Design the large gear that rolls a welding robot's forearm. Distances run forward from its rear face.

- Mating pinion: module 1.5, 59 teeth, profile shift +0.5, centre distance 105 mm, ratio 81:59. It is split into two halves, each 7 mm wide, which press on opposite flanks with 277 N. They cover 17 to 31 mm.
- Torque on this gear: 15.3 N m rated, 45 N m at peak.
- Hollow shaft: 90 mm across with a 70 mm bore, its end at 43 mm. It has three M5 threads and eight bolt holes on an 80 mm circle, at every 30° except 0°.
- Bearing: its inner ring, 90 mm bore, starts at 49 mm and must be clamped by this part.
- Lip seal: for a 100 mm track, from 1 to 13 mm.
- Assembly: from behind, through a 123.5 mm bore.
- A groove for leads, 20 mm wide, passes at 0°, within 40 mm of the axis. The sleeve that covers it, up to 70.2 mm across, is pushed into the shaft from behind, through this part.
- Runs in grease. 4,000 a year.

The ratio gives 81 teeth. Unshifted, they would be 124.5 mm across and wouldn't pass the 123.5 mm bore. A shift of -0.5 brings the tips to 123 mm and balances the pinion's +0.5, so the centre distance stays at 105 mm.

At peak, one 7 mm half carries 45 / 0.06075 + 277 = 1,018 N. With a form factor of about 0.4 that is 1,018 / (7 × 1.5 × 0.4) = 242 MPa at the root, acceptable for C45 with induction-hardened teeth.

The blank is turned from tube. The 100 mm seal track behind the teeth and the 104 mm hub in front both lie below the 116 mm root circle, so the hob runs out freely.

A 9.4 mm web takes the eleven holes and is notched 20 mm wide for the leads. It ends at 42.4 mm, 0.6 mm short of the shaft, so the screws pull the gear's front face against the bearing ring. A ground 90.06 mm pilot centres it.

CAD program (CadQuery, mm):

```python
"""Roll gear."""

import math
import cadquery as cq

LEAD_IN = 0.5
ROLL_GAP = 0.6  # between the web and the shaft's end, so that the gear bears on the bearing's inner ring alone; the bearings, a pair, may be 0.4 narrow in all
CLEARANCE = {3: 3.4, 4: 4.5, 5: 5.5, 6: 6.6, 8: 9, 10: 11, 16: 18}


class Gear:
    def __init__(self, module, teeth, width, shift=0, backlash=0.08):
        self.module = module
        self.teeth = teeth
        self.width = width
        self.shift = shift
        self.backlash = backlash


ROLL_GEAR = Gear(1.5, 81, 14, shift=-0.5)
ROLL_GEAR_X = 166
GEAR_SEAL = (100, 125, 12)
GEAR_SEAL_X = 150
ROLL_BEARING = (90, 115, 13)
ROLL_BEARING_X = 198
ROLL_SHAFT_X, ROLL_BORE, ROLL_CIRCLE, ROLL_SCREW_X = (192, 250), 70, 80, 182
LEAD_GROOVE = (20, 5)


def polar(radius, angle, x=0, y=0):
    return x + radius * math.cos(math.radians(angle)), y + radius * math.sin(math.radians(angle))


def chamfered(profile):
    """The points (radius, z) of a half section (diameter, z), where a third number chamfers that corner."""
    points = []
    for before, point, after in zip(profile[-1:] + profile[:-1], profile, profile[1:] + profile[:1]):
        here = cq.Vector(point[0] / 2, point[1])
        ends = [here + (cq.Vector(p[0] / 2, p[1]) - here).normalized() * point[2] for p in (before, after)] if len(point) > 2 else [here]
        points += [(end.x, end.y) for end in ends]
    return points


def turn(profile):
    """Revolves a half section (diameter, z) about the Z axis."""
    return cq.Workplane("XZ").polyline(chamfered(profile)).close().revolve(360, (0, 0, 0), (0, 1, 0))


def tip_d(gear):
    return gear.module * (gear.teeth + 2 + 2 * gear.shift)


def tooth_gaps(gear, z):
    """Involute tooth gaps of 20 degrees from z up, with a tooth on +x."""
    pitch_r, pressure = gear.module * gear.teeth / 2, math.radians(20)
    base_r, root_r, outer_r = pitch_r * math.cos(pressure), pitch_r + gear.module * (gear.shift - 1.25), tip_d(gear) / 2 + 0.15 * gear.module
    thickness = gear.module * (math.pi / 2 + 2 * gear.shift * math.tan(pressure)) - gear.backlash
    flank = []
    for k in range(5):
        radius = root_r + (outer_r - root_r) * k / 4
        roll = math.acos(min(base_r / radius, 1))
        half_tooth = thickness / (2 * pitch_r) + math.tan(pressure) - pressure - math.tan(roll) + roll
        flank.append(polar(radius, 180 / gear.teeth - math.degrees(half_tooth)))
    other = [(x, -y) for x, y in flank]
    gap = (
        cq.Workplane("XY", origin=(0, 0, z))
        .moveTo(*other[0])
        .lineTo(*flank[0])
        .spline(flank[1:], includeCurrent=True)
        .lineTo(outer_r + gear.module, 0)
        .lineTo(*other[-1])
        .spline(other[-2::-1], includeCurrent=True)
        .close()
        .extrude(gear.width)
        .val()
    )
    return cq.Workplane("XY").polarArray(0, 180 / gear.teeth, 360, gear.teeth).eachpoint(lambda loc: gap.moved(loc))


C = LEAD_IN
GEAR_REAR = GEAR_SEAL_X - 1
GEAR_TEETH, GEAR_LENGTH, GEAR_WEB = ROLL_GEAR_X - GEAR_REAR, ROLL_BEARING_X - GEAR_REAR, (ROLL_SCREW_X - GEAR_REAR, ROLL_SHAFT_X[0] - GEAR_REAR - ROLL_GAP)
GEAR_PILOT = ROLL_BEARING[0] + 0.06
ROLL_GEAR_BLANK = [(GEAR_SEAL[0], 0, 1), (GEAR_SEAL[0], GEAR_TEETH), (tip_d(ROLL_GEAR), GEAR_TEETH), (tip_d(ROLL_GEAR), GEAR_TEETH + ROLL_GEAR.width), (104, GEAR_TEETH + ROLL_GEAR.width, 1),
                   (104, GEAR_LENGTH - 10, C), (ROLL_BEARING[0] + 7, GEAR_LENGTH - 10), (ROLL_BEARING[0] + 7, GEAR_LENGTH), (GEAR_PILOT, GEAR_LENGTH, C), (GEAR_PILOT, GEAR_WEB[1]),
                   (ROLL_BORE + 1, GEAR_WEB[1]), (ROLL_BORE + 1, GEAR_WEB[0]), (91, GEAR_WEB[0]), (91, 0, 1)]

screw_holes = (
    cq.Workplane("XY", origin=(0, 0, GEAR_WEB[0] - 1))
    .polarArray(ROLL_CIRCLE / 2, 30, 300, 11)
    .circle(CLEARANCE[5] / 2)
    .extrude(GEAR_WEB[1] - GEAR_WEB[0] + 2)
)
keyway = cq.Workplane("XY").box(ROLL_BORE / 2 + LEAD_GROOVE[1], LEAD_GROOVE[0], GEAR_LENGTH, centered=(False, True, False))

result = (
    turn(ROLL_GEAR_BLANK)
    .cut(screw_holes)
    .cut(keyway)
    .cut(tooth_gaps(ROLL_GEAR, GEAR_TEETH))
)
```
